A servo motor's rear end needs a lid that keeps out dust and splashes to IP54 and comes off for service. It closes an 80 mm bore, 6.5 deep and flared to 80.9 at its mouth, in the rear shield's face, sealed by a 77 x 1.5 O-ring, and is held by four M4 screws on an 87 circle at 45 degrees; M5 screw washers, 9 across, lie on the same face at x ±39, y ±24. Measured back from that face, a turning shaft reaches 16.5, and a fixed plastic guard round it, 30 across at its tip, ends at 17 and must not work off its 6 mm seat; there is room to 20, and 10,000 are needed a year.

A thin cup with ears at this volume suits pressure die casting in A380. Its floor is 2.5 thick with its inner face 17.5 behind the shield, so it clears the guard by 0.5 and still stops it from leaving its seat.

The spigot is turned 0.12 under the bore, since the O-ring centres it, and a 74 mouth leaves almost 2 mm of wall under the ring's groove. The round flange is kept to about 81, which passes the tie screws' washers by 0.7; only the four ears reach out to the M4 screws.

A greased O-ring sticks, so a lug on each side has a notch 9 wide and 1.5 deep for a screwdriver. The notches start at radius 40.6, just outside the bore's flared mouth, so the blade works against the flat face and not the sealing bore.

The part in build123d (millimetres):

```python
"""Rear cover. z runs backward along the motor's axis; the rear shield's face lies at z = 183."""

import math
from functools import cache
from build123d import *

REAR_FACE = 183
BODY_LENGTH = 203
FLANGE_W = 89
DRAFT = 0.6  # degrees, unless told; the cover's flange takes 2.5
COVER_STOCK = 0.5  # on the pressure die cast cover
COVER_REGISTER_D = 80
COVER_SPIGOT_L = 6
COVER_CLEARANCE = 0.12  # off the spigot; the O-ring centres it
COVER_FLANGE_D, COVER_FLANGE_T = 81, 3.5
COVER_DOME_D, COVER_WALL = 78.5, 2.5
COVER_MOUTH_D = 74
COVER_SCREW_CIRCLE = 87
COVER_THREAD = 4
COVER_EAR_R = 3.6
COVER_GROOVE = (77.7, 2.1)
COVER_RING_AT = REAR_FACE - 2.8
PRY_REACH, PRY_LUG_W = 43.5, 14  # a lug on each side, with a notch for a screwdriver
PRY_NOTCH = (9, 1.5, 3)  # wide, deep, corner
PRY_ROOT = 40.6
HIGH = (Align.CENTER, Align.CENTER, Align.MAX)


def polar(radius, angle):
    return radius * math.cos(math.radians(angle)), radius * math.sin(math.radians(angle))


def ring_of(diameter, count, start=45):
    return [polar(diameter / 2, start + 360 / count * k) for k in range(count)]


def half_section(points, rounds=()):
    """A section (radius, z) to revolve about z; rounds: (index of a point, radius)."""
    with BuildSketch(Plane.XZ) as section:
        with BuildLine():
            Polyline(*points, close=True)
        make_face()
        for index, radius in rounds:
            fillet(section.vertices().sort_by_distance((*points[index], 0))[0], radius)
    return section.sketch


def on_circle(vertices, diameter):
    return [v for v in vertices if abs(math.hypot(v.X, v.Y) - diameter / 2) < 0.01]


def drafted(outline, length, angle=DRAFT):
    """An outline drawn out along z, narrowing by the draft angle."""
    base = Plane((0, 0, outline.vertices()[0].Z), z_dir=(0, 0, math.copysign(1, length)))
    with BuildPart() as prism:
        extrude(outline, abs(length), dir=base.z_dir)
        draft(prism.faces().sort_by(Axis.Z)[1:-1], base, angle)
    return prism.part


COVER_MOUTH_Z = REAR_FACE - COVER_SPIGOT_L
COVER_EAR_Z = REAR_FACE + COVER_FLANGE_T


@cache
def rear_cover_casting():
    """A cup with four ears and two pry lugs. The die parts at the flange's front face"""
    spigot, dome, mouth = COVER_REGISTER_D / 2 + COVER_STOCK, COVER_DOME_D / 2, COVER_MOUTH_D / 2
    with BuildPart() as cover:
        with BuildSketch(Plane.XY.offset(REAR_FACE - COVER_STOCK), mode=Mode.PRIVATE) as flange:
            Circle(COVER_FLANGE_D / 2 + 0.1)
            for angle in (45, 135):
                SlotCenterToCenter(COVER_SCREW_CIRCLE, 2 * COVER_EAR_R + 0.4, rotation=angle)
            RectangleRounded(2 * PRY_REACH, PRY_LUG_W, 1)
            fillet(on_circle(flange.vertices(), COVER_FLANGE_D + 0.2), 1.5)
        add(drafted(flange.sketch, COVER_FLANGE_T + COVER_STOCK, 2.5))
        revolve(half_section([
            (0, COVER_MOUTH_Z - COVER_STOCK), (spigot - 0.2, COVER_MOUTH_Z - COVER_STOCK), (spigot, REAR_FACE - COVER_STOCK), (dome, REAR_FACE - COVER_STOCK),
            (dome, COVER_EAR_Z), (dome - 0.5, BODY_LENGTH), (0, BODY_LENGTH),
        ], rounds=[(5, 4)]), Axis.Z)
        revolve(half_section([(0, COVER_MOUTH_Z - COVER_STOCK), (mouth, COVER_MOUTH_Z - COVER_STOCK), (mouth - 0.9, BODY_LENGTH - COVER_WALL), (0, BODY_LENGTH - COVER_WALL)], rounds=[(2, 2)]), Axis.Z, mode=Mode.SUBTRACT)
    return cover.part


@cache
def make_rear_cover():
    r, root, half = (COVER_REGISTER_D - COVER_CLEARANCE) / 2, COVER_GROOVE[0] / 2, COVER_GROOVE[1] / 2
    with BuildPart() as cover:
        add(rear_cover_casting())
        revolve(half_section([
            (0, COVER_MOUTH_Z - 2), (0, COVER_MOUTH_Z), (r - 0.4, COVER_MOUTH_Z), (r, COVER_MOUTH_Z + 1.1), (r, COVER_RING_AT - half), (root, COVER_RING_AT - half),
            (root, COVER_RING_AT + half), (r, COVER_RING_AT + half), (r, REAR_FACE), (FLANGE_W, REAR_FACE), (FLANGE_W, COVER_MOUTH_Z - 2),
        ]), Axis.Z, mode=Mode.SUBTRACT)
        with Locations(*[(x, y, COVER_EAR_Z) for x, y in ring_of(COVER_SCREW_CIRCLE, 4)]):
            Cylinder((COVER_THREAD + 0.3) / 2, COVER_FLANGE_T, align=HIGH, mode=Mode.SUBTRACT)
        with BuildSketch(Plane.XY.offset(REAR_FACE)):
            with PolarLocations(PRY_ROOT, 2):
                RectangleRounded(PRY_LUG_W, PRY_NOTCH[0], PRY_NOTCH[2], align=(Align.MIN, Align.CENTER))
        extrude(amount=PRY_NOTCH[1], mode=Mode.SUBTRACT)
    return cover.part


result = make_rear_cover()
```
